Each wheel of a walking excavator is driven by a bought hub unit. This part joins the unit to the end of a steel drum on the leg.

- Drum: 560 mm outside, 12.7 mm wall.
- Hub unit: 300 mm pilot, and eight M20 × 45 screws on a 450 mm circle, put in from the wheel's side through a 22 mm flange. The motor behind the pilot is 240 mm across and reaches back into the drum.
- The tyre's middle is 271 mm outside the mounting face.
- Worst load: 57 kN on one wheel, and 13 kN m of drive torque.
- There is no room for nuts or a spanner inside the drum.
- 160 are needed a year.

With no access from behind, the screws must hold in the part itself. That sets the thickness: 45 less 22 leaves 23 mm of screw, so I take 25.4 mm S355 plate with eight M20 threads. The engagement is 1.15 diameters.

The wheel's load tips the joint by 57 × 0.271 = 15.4 kN m. The most loaded screw gets 4 × 15.4 / (8 × 0.45) = 17 kN, and torque adds 13 / (8 × 0.225) = 7 kN across it. Both are small for an M20.

The bore is 300.3, so the pilot and not the screws locates the hub, and the motor passes through. The outside is 576, which leaves an 8 mm ledge round the drum for a fillet weld. It is a flat disc, cut by laser and tapped, and machined once it is welded to the drum. Laser and tap alone would not seat the hub: a laser cut through 25 mm plate can stray by more than the pilot's 0.3 mm of play, and the weld to the drum pulls the face out of flat. So the laser cuts the bore at 294, which leaves 3.15 mm all round to finish. Once the disc is welded to the drum, the seat is faced until 24 mm of plate is left, and the bore is finished to 300.3. The 23 mm of screw still holds over its whole length. The facing takes 1.4 mm, so I ask the drum's designer for a drum of 139.4 mm instead of 138, which keeps the wheel in its place. The program cuts the disc first and then machines it, so its result is the finished part.

The part in CadQuery (millimetres):

```python
"""Carrier flange."""

import cadquery as cq

T25 = 25.4
DRUM_D = 560
HUB_PILOT = 300
HUB_BOLTS = 450
HUB_BOLT_COUNT = 8
CUT_BORE = 294  # as cut by laser
SEAT_THICK = 24  # as faced after welding

flange = (
    cq.Workplane("XZ")
    .circle((DRUM_D + 16) / 2)
    .circle(CUT_BORE / 2)
    .polarArray(HUB_BOLTS / 2, 0, 360, HUB_BOLT_COUNT)
    .circle(20 / 2)
    .extrude(T25 / 2, both=True)
)

# Machined once it is welded to the drum: the seat on the wheel's side, and the bore
seat = cq.Workplane("XZ", origin=(0, SEAT_THICK, 0)).circle((DRUM_D + 20) / 2).extrude(T25 / 2, both=True)
bore = cq.Workplane("XZ").circle((HUB_PILOT + 0.3) / 2).extrude(T25, both=True)

result = flange.cut(seat).cut(bore)
```
